This cap closes the output end of a small stepper motor, carries the front bearing and bolts to the customer's bracket. Measure from the stator's front end face.

- **Stator:** 42 mm square, bore 25 H5. The rotor turns in it with 0.05 mm a side, so the bearing must be centred on that bore. The rotor's front end lies 2.225 mm inside it.
- **Bearing:** 16 x 5 mm, outer face at 6.775 mm. Touch only its outer ring, outside 13.6 mm diameter; the shield is sunk 0.3 mm. It brings 49 N radially and 25 N outward.
- **Bracket:** lies at 8 mm, with a hole for a 22 mm (0/-0.05) pilot, 2 mm high.
- **Screws:** M3 on a 31 mm square. Tie screws enter 3.2 mm from the stator side; the customer's enter 4.5 mm from the other.
- **Winding:** an eight-sided ring, 13.4 to 18.9 mm from the axis, 5.2 mm deep.
- **Shaft:** 5 mm, passing through.

We need 500,000 a year, cheaply.

The bearing must follow the stator's bore to hundredths, which no casting holds. I die-cast the cap in A380 for the volume and turn only the faces that matter.

One chucking cuts the seat, a 24.99 mm spigot 1.5 mm high, and the 16.006 mm bearing pocket. The spigot then runs within 0.02 mm of the pocket and has 0.005 mm a side in the bore. The pocket's shoulder is relieved inside 12.5 mm and the bearing's shield is sunk, so only the outer ring touches.

The second setting holds the finished pocket and cuts the mounting face and the 21.98 mm pilot. A cast relief, 32.5 mm across and 0.3 mm deep, keeps the pilot's root clear of the bracket.

The winding lies in an eight-sided recess 5.7 mm deep, 0.5 mm more than it needs. The side walls are about 1.8 mm. Four M3 threads run right through, so tie screws and customer's screws share them from opposite ends.

CAD program (CadQuery, mm):

```python
"""Front cap."""

import math
import cadquery as cq

BODY_LENGTH = 40
FRAME = 42.3  # NEMA 17, over the caps at their seats
HOLE_PITCH = 31  # NEMA 17
THREAD = 3  # NEMA 17, M3
THREAD_SINK = 4
PILOT_D = 21.98  # NEMA 17, 22 0/-0.05
PILOT_HEIGHT = 2
SHAFT_HOLE = 9
EDGE_BREAK = 0.3
SHEET = 0.5
STATOR_SHEETS = 45
STATOR_LENGTH = STATOR_SHEETS * SHEET
BORE = 25
POLES = 8
POLE_ANGLE = 360 / POLES
STACK_SHEETS = 17  # in each half of the rotor
MAGNET_LENGTH = 1
COLLAR_LENGTH = MAGNET_LENGTH + 0.05  # between the rotor's halves: a magnet and its glue
ROTOR_LENGTH = 2 * STACK_SHEETS * SHEET + COLLAR_LENGTH
SPACER_LENGTH = 4
BEARING_D = 16
BEARING_WIDTH = 5
FRONT_LENGTH = 8
CAP_CORNER_D = 50.8
CAP_BLEND = 2
OUTER_DRAFT, INNER_DRAFT = 1, 2
STOCK = 0.4  # cast on to the faces that are turned
RELIEF_D, RELIEF_DEPTH = 32.5, 0.3  # left as cast round the pilot
PILOT_UNDERCUT = 0.1
FACE_EDGE = 0.3  # cast round the mounting face
CAST_CORNER = 0.5
RECESS = 19.4  # from the axis to the eight walls round the coils
RECESS_FILLET = 0.8
FRONT_RECESS_DEPTH = 5.7
HUB_D = 25.7
SPIGOT_D, SPIGOT_HEIGHT = BORE - 0.01, 1.5  # centres the cap in the stator's bore
SPIGOT_UNDERCUT = 0.25  # the hub's shoulder lies below the seat, so that the stator's teeth miss its corner
POCKET_D = BEARING_D + 0.006  # the middle of 16 H6: the outer rings slide
SHIELD_RELIEF_D, SHIELD_RELIEF = 12.5, 0.3  # the shoulder touches the outer ring only
# The next five places count from the mounting face, outward positive; the solid's z = 0 is the stator's front end face.
STATOR_FRONT = -FRONT_LENGTH
STATOR_REAR = STATOR_FRONT - STATOR_LENGTH
MIDDLE = (STATOR_FRONT + STATOR_REAR) / 2
ROTOR_FRONT = MIDDLE + ROTOR_LENGTH / 2
FRONT_BEARING = ROTOR_FRONT + SPACER_LENGTH
FRONT_POCKET_DEPTH = FRONT_BEARING + BEARING_WIDTH - STATOR_FRONT


def lean(height, angle):
    return height * math.tan(math.radians(angle))


def octagon(inradius):
    return cq.Sketch().regularPolygon(inradius / math.cos(math.pi / POLES), POLES, angle=POLE_ANGLE / 2)


def drafted(plan, start, end, angle):
    """A prism that narrows from the plan at z = start to z = end."""
    return cq.Workplane("XY", origin=(0, 0, start)).placeSketch(plan).extrude(end - start, taper=angle)


def cone(bottom_radius, top_radius, height, bottom):
    return cq.Solid.makeCone(bottom_radius, top_radius, height, cq.Vector(0, 0, bottom), cq.Vector(0, 0, 1))


def turned(points):
    return cq.Workplane("XZ").polyline(points).close().revolve(360, (0, 0, 0), (0, 1, 0))


def frame_outline(side, corner_d, blend):
    return cq.Sketch().rect(side, side).circle(corner_d / 2, mode="i").vertices().fillet(blend).reset()


def coil_recess(depth):
    """The eight-sided room round a cap's hub."""
    plan = octagon(RECESS).vertices().fillet(2 * RECESS_FILLET).reset()
    hub = cone(HUB_D / 2 + lean(depth, INNER_DRAFT), HUB_D / 2 - lean(STOCK, INNER_DRAFT), depth + STOCK, -depth)
    return drafted(plan, STOCK, -depth, INNER_DRAFT).cut(hub).faces("<Z").edges().fillet(RECESS_FILLET)


def cap_casting(length, recess_depth):
    """The casting's body, before its mounting side is shaped. z = 0 is the seat on the stator; the hub points to +z."""
    top, grown = SPIGOT_HEIGHT + STOCK, 2 * lean(STOCK, OUTER_DRAFT)
    outline = frame_outline(FRAME + grown, CAP_CORNER_D + grown, CAP_BLEND)
    return (
        drafted(outline, STOCK, -length, OUTER_DRAFT)
        .cut(coil_recess(recess_depth))
        .union(cone(HUB_D / 2 - lean(STOCK, INNER_DRAFT), HUB_D / 2 - lean(top, INNER_DRAFT), SPIGOT_HEIGHT, STOCK))
    )


def turned_inside(pocket_depth):
    """What the lathe takes off a cap in one chucking: seat, spigot, bearing pocket and shaft hole."""
    spigot, pocket, over, floor = SPIGOT_D / 2, POCKET_D / 2, SPIGOT_HEIGHT + 2 * STOCK, -pocket_depth - SHIELD_RELIEF
    return turned([
        (0, over), (0, -BODY_LENGTH), (SHAFT_HOLE / 2, -BODY_LENGTH), (SHAFT_HOLE / 2, floor), (SHIELD_RELIEF_D / 2, floor),
        (SHIELD_RELIEF_D / 2, -pocket_depth), (pocket, -pocket_depth), (pocket, SPIGOT_HEIGHT - EDGE_BREAK),
        (pocket + EDGE_BREAK, SPIGOT_HEIGHT), (spigot - EDGE_BREAK, SPIGOT_HEIGHT), (spigot, SPIGOT_HEIGHT - EDGE_BREAK),
        (spigot, -SPIGOT_UNDERCUT), (HUB_D / 2 + 1, -SPIGOT_UNDERCUT), (HUB_D / 2 + 1, 0), (FRAME, 0), (FRAME, over),
    ])


def front_casting():
    face, floor = -FRONT_LENGTH - STOCK, -FRONT_LENGTH + RELIEF_DEPTH
    height = floor - face + PILOT_HEIGHT
    reach = PILOT_D / 2 + 1
    pilot_root = cq.selectors.BoxSelector((-reach, -reach, floor - 0.01), (reach, reach, floor + 0.01), boundingbox=True)
    return (
        cap_casting(FRONT_LENGTH + STOCK, FRONT_RECESS_DEPTH)
        .faces("<Z").edges().chamfer(STOCK + FACE_EDGE)
        .cut(cone(RELIEF_D / 2 + STOCK, RELIEF_D / 2 - RELIEF_DEPTH, STOCK + RELIEF_DEPTH, face))
        .union(cone(PILOT_D / 2 + STOCK, PILOT_D / 2 + STOCK + lean(height, INNER_DRAFT), height, face - PILOT_HEIGHT))
        .edges(pilot_root).fillet(CAST_CORNER)
    )


face, top, pilot, hole = -FRONT_LENGTH, -FRONT_LENGTH - PILOT_HEIGHT, PILOT_D / 2, SHAFT_HOLE / 2
# mounting face and pilot
turned_outside = turned([
    (hole, top - 1), (FRAME, top - 1), (FRAME, face), (pilot + 1, face), (pilot + 1, face + PILOT_UNDERCUT), (pilot, face + PILOT_UNDERCUT),
    (pilot, top + EDGE_BREAK), (pilot - EDGE_BREAK, top), (hole, top),
])

result = (
    front_casting()
    .cut(turned_inside(FRONT_POCKET_DEPTH))
    .cut(turned_outside)
    .copyWorkplane(cq.Workplane("YX", origin=(0, 0, face)))
    .rarray(HOLE_PITCH, HOLE_PITCH, 2, 2)
    .cskHole(THREAD, THREAD_SINK, 90)
)
```
